In a small propane freezer circuit, liquid must drop from about 13.5 to 2 bar on its way to the coil. The flow is about 0.64 g/s. Design the throttle tube. Zero: cabinet's middle (x), mid-depth, positive to the rear (y), floor (z), in mm.

- Start: a filter drier with a 2 mm outlet at x 97, y 185, z 90, facing the rear; brazed 8 mm deep.
- End: a coupling for 1.9 mm tube at x 465, y 228, z 398, entered from the rear.
- The cabinet's insulated rear wall, y 270 to 320, stands behind the coupling. The tube passes it at x 465, z 398, in a 50 mm hole with a soft foam plug from y 270 to 314.
- It should give heat to the cold suction pipe, 10 mm thick. That pipe runs at y 337 from x 465 to x 100 at z 422, and drops to z 100. It then winds three times between x 100 and 440, z 100 and 230, each corner 8 mm further forward, and leaves at y 241, z 160.
- The drier moves 470 mm forward for service.
- 2,000 a year.

A fixed throttle has no moving part, and here the route already gives it length: following the suction pipe for most of its length, and on to the drier, makes about 3.8 m. That leaves the bore to choose.

With 0.7 mm the liquid runs at about 3.5 m/s and loses roughly 1.2 bar a metre, 4.5 bar over the length. Part of it boils on the way and takes the rest of the drop. This is an estimate; the flow has to be tested and the bore confirmed.

The tube lies 6 mm in front of the suction pipe's centreline, so the two touch and can be soldered together. It makes the same three turns, and so gives way with the pipe when the drier is drawn forward.

It is copper, which solders and brazes well, 1.9 mm outside to suit drier and coupling. Bends have a 20 mm radius, far too wide to pinch the bore, and are made on a tube bender.

CAD program (FreeCAD, mm):

```python
"""Lower capillary."""

import math

import FreeCAD as App
import Part
from FreeCAD import Vector

PITCH, FRONT_Z = 276, 280                       # drawer pitch, bottom of the lower front
LEVELS = (FRONT_Z + 26, FRONT_Z + 26 + PITCH)
FIX_Y = 20
TUBE_PITCH = 24
TUBE_OUT = 12
SOCKET = 8
COIL_HALF = 142
COLD_X = 501
COLD_Z = 104
TAIL_L = 60
PORT_X = COLD_X - 1.5 * TUBE_PITCH
SET_X = (285, -285)
SUCTION_Z = 160
DRIER_Z = 90
DRIER_Y = (85, 185)
PIPE_X = -188
CHASE = 337
LOOP_X, LOOP_Z, LOOP_TURNS, LOOP_STEP = ((100, 440), (-160, -410)), (100, 230), 3, 8          # service loops
SIDES = (-1, 1)


def pipe(path, d, bore, radius):
    """A tube along a path with rounded corners."""
    points = [Vector(*p) for p in path]
    edges, start = [], points[0]
    for before, corner, after in zip(points, points[1:], points[2:]):
        a = (before - corner).normalize()
        b = (after - corner).normalize()
        half = a.getAngle(b) / 2
        setback = radius / math.tan(half)
        first, last = corner + a * setback, corner + b * setback
        middle = corner + (a + b).normalize() * (radius / math.sin(half) - radius)
        edges.append(Part.LineSegment(start, first).toShape())
        edges.append(Part.Arc(first, middle, last).toShape())
        start = last
    edges.append(Part.LineSegment(start, points[-1]).toShape())
    line = Part.Wire(edges)

    def sweep(diameter):
        section = Part.Wire(Part.makeCircle(diameter / 2, points[0], points[1] - points[0]))
        return line.makePipeShell([section], True, False)

    tube = sweep(d)
    if bore:
        tube = tube.cut(sweep(bore))
    return tube


TUBE_END = COIL_HALF + TUBE_OUT
HALF = TUBE_PITCH / 2
TAIL_Y = FIX_Y + TUBE_END - SOCKET
JOINT_Y = TAIL_Y + TAIL_L + 1                               # middle of the coupling, which joins the tubes without a flame


def service_loop(k, ahead=0):
    """Down the chase and three times round behind the compressor: a soft spring that lets the unit board come out 470 with the circuit shut."""
    (inner, outer), (low, high), y = LOOP_X[k], LOOP_Z, CHASE - ahead
    corners = [(inner, low), (outer, low), (outer, high), (inner, high)] * LOOP_TURNS + [(inner, SUCTION_Z)]
    return [(inner, y, LEVELS[k] + COLD_Z + HALF)] + [(x, y - LOOP_STEP * i, z) for i, (x, z) in enumerate(corners)]


def capillary(k):
    """From the evaporator along the suction line, inside that line's foam insulation, and on to the drier; about 3.8 m in each circuit."""
    x, drier, loop = SET_X[k] + 35 * SIDES[k], SET_X[k] + PIPE_X, service_loop(k, 6)
    (_, back, z), y = loop[0], loop[-1][1]
    return [(PORT_X, JOINT_Y + 1, z - TUBE_PITCH), (PORT_X, back, z - TUBE_PITCH), (PORT_X - 40, back, z), *loop,
            (x, y, SUCTION_Z), (x, y, DRIER_Z), (drier, y, DRIER_Z), (drier, DRIER_Y[1] - SOCKET, DRIER_Z)], 1.9, 0.7, 20


k = 0

result = pipe(*capillary(k))
Part.show(result)
```
